The lower end of a gripper's air cylinder has to be closed, and opened again for service. Heights are from the gripper's base, which bolts flat onto a robot plate.
- Cylinder mouth: 55 mm bore with a 58 mm ring groove from 3 to 5.15 mm, and above the groove 54 mm bore up to a step at 11.9 mm.
- A DIN 472 ring 55 x 2 lies from 3 to 5 mm and holds the closure in. Its lugs reach inward to 21 mm from the axis.
- The piston comes down to 12.5 mm and must not be touched.
- Seal: an O-ring 50 x 2.
- Pressure 7 bar on the 54 mm bore, so 1,600 N on the ring.
- Ring and closure must go in and out without load, and the closure must be easy to pull out against its seal's grip.
- Coolant mist outside. Quantity: 400 a year.

This is a round plug under low stress, turned and parted from 6061-T6 bar and anodised against coolant. At 6.5 mm thick, 7 bar bends it with about 1.24 x 0.7 x 27² / 6.5² = 15 MPa.

That thickness leaves 0.4 mm of end play between ring and step. Pushed up to the step, the cap frees the whole ring groove, and it still stays clear of the piston.

The O-ring sits in a groove 2.7 mm wide, cut to 50.8 mm diameter at mid-thickness. The rim is 53.9 mm across.

A boss on the outer side, 30 mm wide and 4 mm high, passes inside the ring's lugs and ends 1 mm above the robot plate. It gives depth for a blind M5 puller thread, with 2.7 mm of metal left beyond the drill's point, so there is no leak path.

The part in FreeCAD (millimetres):

```python
"""Bore cap. z = 0 is its face on the retaining ring, 5 mm above the gripper's base; z points up, into the cylinder."""

import FreeCAD as App
import Part
from FreeCAD import Vector
from math import radians, tan


class Bore:
    """A tapped, reamed or ground blind hole: size and depth, its drill and drilled depth, its countersunk mouth."""

    def __init__(self, d, depth, drill, drilled, mouth, pitch=0):
        self.d = d
        self.depth = depth
        self.drill = drill
        self.drilled = drilled
        self.mouth = mouth
        self.pitch = pitch


DRILL_POINT = 140
EDGE = 0.5  # chamfer on outside edges
BREAK = 0.3  # chamfer on small edges
CAP_BORE = 54
CAP_D = CAP_BORE - 0.1
CAP_T = 6.5
CAP_BOSS_D, CAP_BOSS_H = 30, 4
CAP_PULLER = Bore(5, 5, 4.2, 7, 5.4, 0.8)
CAP_GROOVE_D = 50.8
CAP_GROOVE_W = 2.7


def point(d):
    """The height of a drill's point."""
    return d / 2 / tan(radians(DRILL_POINT / 2))


def turned(profile):
    """A solid of revolution about z from its (radius, z) outline."""
    points = [Vector(x, 0, z) for x, z in profile]
    face = Part.Face(Part.makePolygon(points + points[:1]))
    return face.revolve(Vector(0, 0, 0), Vector(0, 0, 1), 360)


def hole(bore):
    """The room of a blind hole, its mouth at the origin."""
    r, core, mouth = bore.d / 2, bore.drill / 2, bore.mouth / 2
    return turned([(0, 0), (mouth, 0), (r, r - mouth), (r, -bore.depth), (core, -bore.depth),
                   (core, -bore.drilled), (0, -bore.drilled - point(bore.drill))])


r, boss = CAP_D / 2, CAP_BOSS_D / 2
groove = CAP_GROOVE_D / 2
groove_low, groove_high = (CAP_T - CAP_GROOVE_W) / 2, (CAP_T + CAP_GROOVE_W) / 2
puller = hole(CAP_PULLER)
puller.Placement = App.Placement(Vector(0, 0, -CAP_BOSS_H), App.Rotation(Vector(1, 0, 0), 180))
cap = turned([(0, -CAP_BOSS_H), (boss - EDGE, -CAP_BOSS_H), (boss, EDGE - CAP_BOSS_H), (boss, 0), (r - BREAK, 0), (r, BREAK),
              (r, groove_low), (groove, groove_low), (groove, groove_high), (r, groove_high),
              (r, CAP_T - BREAK), (r - BREAK, CAP_T), (0, CAP_T)])

result = cap.cut(puller)
Part.show(result)
```
